When a drone's arm is opened, two half shells meet and form a cone, and this part must clamp them together by hand. The datum is the cone's large end, with x out along the arm. The cone tapers from 64 mm diameter at x 0 to 60.6 mm at x 50. The arm carries a male M60 × 3 thread from x 73 to 94, a 55.6 mm neck to x 101, then a 50 mm tube. Peak thrust bends the joint with about 400 N m. To free the hinge, the part must move out by 54 mm and stay where it is left. A spring leaf 12 mm wide lies over its first 7 mm, 35.2 mm from the axis, with one edge 0.5 mm from a radial plane; it must stop unscrewing but allow tightening. Hands may be wet and gloved. 1600 are made a year.

The joint needs a stiff ring that wedges. I make the sleeve 112 mm long in 6061-T6, with a matching cone over its first 48 mm. The taper is about 2 degrees a side, shallow enough to hold by friction. Treated as a plain tube of 71 by 60.7 mm, the sleeve sees 400 N m as about 25 MPa; spreading of the half shells adds to that and needs a test.

The thread runs from x 70 to 92 and engages 19 mm. Behind it, a lip with an O-ring drags on the tube, so a loosened sleeve does not slide by itself.

Eighteen saw-tooth ribs serve as grip and ratchet. Their backs are flats 12.9 mm wide, so the leaf lies flat, and the next rib's radial face meets its edge. One click is 20 degrees, or 0.17 mm of travel.

The ribs come with the extruded stock. Cone and thread are turned in one chucking, so they run true, and the sleeve is anodised.

CAD program (CadQuery, mm):

```python
"""Lock sleeve."""

import math
import cadquery as cq

TUBE_D = 50
BARREL_D = 64
CONE_X0 = 60
CONE_X1 = 110
CONE_END_D = 60.6
LOCK_D = 60
LOCK_PITCH = 3
SLEEVE_D, SLEEVE_L, SLEEVE_NOSE_D, SLEEVE_NOSE_L = 70, 112, 60, 14
SLEEVE_CONE_L, SLEEVE_THREAD, SLEEVE_RELIEF, SLEEVE_LIP = 48, (70, 92), 7, 7
RING_X, RING_GROOVE_D, RING_GROOVE_W = 108.5, 53.4, 2.65  # for an O-ring 50 x 2, which drags on the tube
RIBS, RIB_ROOT_D, RIB_L, RIB_LEAD = 18, 71, 56, 3.5  # the sleeve's grip, and the ratchet for its catch


def sin(degrees):
    return math.sin(math.radians(degrees))


def cos(degrees):
    return math.cos(math.radians(degrees))


def rod(at, along, diameter, length):
    """A cylinder from a point along a direction: here the room of the O-ring's groove."""
    return cq.Workplane(cq.Plane(origin=at, normal=along)).circle(diameter / 2).extrude(length)


def cone_d(x):
    return BARREL_D + (CONE_END_D - BARREL_D) * (x - CONE_X0) / (CONE_X1 - CONE_X0)


def turned(outline):
    """A body of revolution about x, from (x, diameter)."""
    return cq.Workplane("XY").polyline([(x, d / 2) for x, d in outline]).close().revolve(360, (0, 0, 0), (1, 0, 0))


SLEEVE_CORE, RIB_TIP_D = LOCK_D - LOCK_PITCH, RIB_ROOT_D / cos(360 / RIBS)
SLEEVE_LEAD = [(0, RIB_ROOT_D - 2), (RIB_LEAD, RIB_ROOT_D - 2 + 2 * RIB_LEAD)]
SLEEVE_BAND = [(RIB_L, SLEEVE_LEAD[1][1]), (RIB_L + RIB_LEAD, SLEEVE_D), (SLEEVE_L - SLEEVE_NOSE_L, SLEEVE_D), (SLEEVE_L, SLEEVE_NOSE_D)]
SLEEVE_MOUTH = [(0, BARREL_D + 1), (0.5, cone_d(CONE_X0 + 0.5)), (SLEEVE_CONE_L, cone_d(CONE_X0 + SLEEVE_CONE_L)), (SLEEVE_THREAD[0], cone_d(CONE_X0 + SLEEVE_CONE_L))]
SLEEVE_NOSE = [(SLEEVE_THREAD[1] + SLEEVE_RELIEF, SLEEVE_CORE), (SLEEVE_L - SLEEVE_LIP, SLEEVE_CORE), (SLEEVE_L - SLEEVE_LIP, TUBE_D + 1), (SLEEVE_L, TUBE_D + 1)]


def sleeve_stock():
    """The ribbed profile, in y and z. The catch lies flat on a rib's back, and the next rib's face meets it if the sleeve starts to unscrew."""
    points = [(-d / 2 * sin(360 * k / RIBS), d / 2 * cos(360 * k / RIBS)) for k in range(RIBS) for d in (RIB_TIP_D, RIB_ROOT_D)]
    return cq.Sketch().polygon([*points, points[0]]).vertices().fillet(0.3).reset()


start, end = SLEEVE_THREAD
lead_in = (start + (SLEEVE_MOUTH[-1][1] - LOCK_D) / 2, LOCK_D)
thread = [lead_in, (end, LOCK_D), (end, LOCK_D + 1), (end + SLEEVE_RELIEF, LOCK_D + 1)]
result = (
    cq.Workplane("YZ")
    .placeSketch(sleeve_stock())
    .extrude(SLEEVE_L)
    .intersect(turned([*SLEEVE_MOUTH, *thread, *SLEEVE_NOSE, *reversed(SLEEVE_LEAD + SLEEVE_BAND)]))
    .cut(rod((RING_X - RING_GROOVE_W / 2, 0, 0), (1, 0, 0), RING_GROOVE_D, RING_GROOVE_W))
)
```
